A sweeper's litter hopper rolls out to the rear on a runner at each side. This is the runner.
- It is fixed along the hopper's 2 mm steel side. The frame's plate lies 18 mm outboard of that side, and the hopper needs about 2 mm of side play.
- It runs on three rollers of 19 mm diameter, 170 mm apart, and under a fourth, 75 mm ahead of the rearmost. The track falls 4° to the rear.
- The space between lower and upper rollers is 24 mm. About 4 mm of it stays free.
- The rollers' treads begin 6.5 mm outboard of the hopper's side.
- With the hopper in, it may reach 70 mm ahead of the front roller and 27 mm behind the rear one.
- Drawn out by 310 mm, the laden hopper bends it with 50 N·m.
- It must find its way back between the rollers by hand.
- 600 a year, in dust and wet.

The section follows from the gaps. A bar 16 mm wide leaves 2 mm to the frame and covers 9.5 mm of each roller's tread. A height of 20 mm leaves the 4 mm of play.

That is a size of flat steel, so the runner is sawn from S235 bar and welded to the hopper. It needs no machining along its length.

Strength is ample: 16 × 20² / 6 = 1067 mm³, so 50 N·m gives 47 MPa even without help from the hopper's side.

It is 425 mm long, enough to rest on all three lower rollers when the hopper is in. Both ends are cut at 45°, so the top is 40 mm shorter than the bottom. The slope leads the tip under the upper roller when the hopper is pushed home. The bar is plain across its width, so one piece serves the left and the right side, and as both ends are alike, it can't be welded on back to front.

CAD program (FreeCAD, mm):

```python
"""Guide bar. The hopper's runner. Its mitred tip leads it in under the upper track roller. It is drawn on end about its middle: its length lies along z, and its top faces +y"""

import FreeCAD as App
import Part
from FreeCAD import Vector

GUIDE = (16, 20)
GUIDE_Y = (-195, 230)

(thick, high), half = GUIDE, (GUIDE_Y[1] - GUIDE_Y[0]) / 2
corners = [(-high / 2, -half), (high / 2, high - half), (high / 2, half - high), (-high / 2, half)]
points = [Vector(-thick / 2, y, z) for y, z in corners]
bar = Part.Face(Part.makePolygon(points + points[:1])).extrude(Vector(thick, 0, 0))

result = bar
Part.show(result)
```
